The lid of a vacuum tank needs a threaded seat, which this ring provides. The tank has a 166 mm opening in a flat wall 9 mm thick, centred at the wall's top face and bored 5° off square, with six M4 threads on a 198 mm circle round it and a foam gasket 2 mm thick when squeezed. The lid has a 184 mm flange that closes on a foam seal of 162 to 174 mm diameter, 2 mm thick when squeezed, lying on the ring; its 156 × 3 mm external thread runs from 7.5 to 21 mm below that flange. Suction of 34 kPa presses the lid down with about 800 N, users open it daily with wet hands, and 3,000 rings are wanted a year.

I mould the ring in ABS, which is stiff and machines cleanly, and turn its thread afterwards. At 3,000 a year that costs less than a mould with an unscrewing core.

The flange is 212 mm across and 4 mm thick. Its top is flat for the lid's seal, and it spreads the suction load over the gasket below. Six 4.8 mm holes take the screws. Their 8 mm heads come in to 95 mm radius, 3 mm outside the lid's flange, so the lid turns freely.

Below the flange a neck reaches down 24 mm through the opening, with at least 1.5 mm of room all round for scatter in the tank. It is tightest at the wall's lower edge, on the side where the opening leans toward the neck. It keeps 3 mm of wall behind the thread. The thread is 15.5 mm long, and the closed lid engages 11.5 mm of it, nearly four turns, with 4 mm left for squeezing the seal further. A 1 mm bevel at the top leads the lid in.

CAD program (CadQuery, mm):

```python
"""Lid ring. Its thread is cut after moulding."""

import cadquery as cq

LID_THREAD = (156, 3)
RING_R = 106
RING_SCREW_R = 99
RING_T, RING_ZS = 4, (-24, -19, -3.5)  # foot, end and start of the thread

RING_HOLES = cq.Workplane("XY").polarArray(RING_SCREW_R, 0, 360, 6)

r, (foot, end, start) = LID_THREAD[0] / 2, RING_ZS
ring = (
    cq.Workplane("XZ")
    .polyline([(r, start), (r + 0.2, start), (r + 0.4, RING_T - 1), (r + 1.4, RING_T), (RING_R - 1.5, RING_T), (RING_R, RING_T - 1.5),
               (RING_R, 0), (r + 3.1, 0), (r + 2.85, foot), (r - 1.3, foot), (r - 1.35, end), (r, end)])
    .close()
    .revolve(360, (0, 0, 0), (0, 1, 0))
)

result = ring.cut(RING_HOLES.circle(2.4).extrude(5, both=True))
```
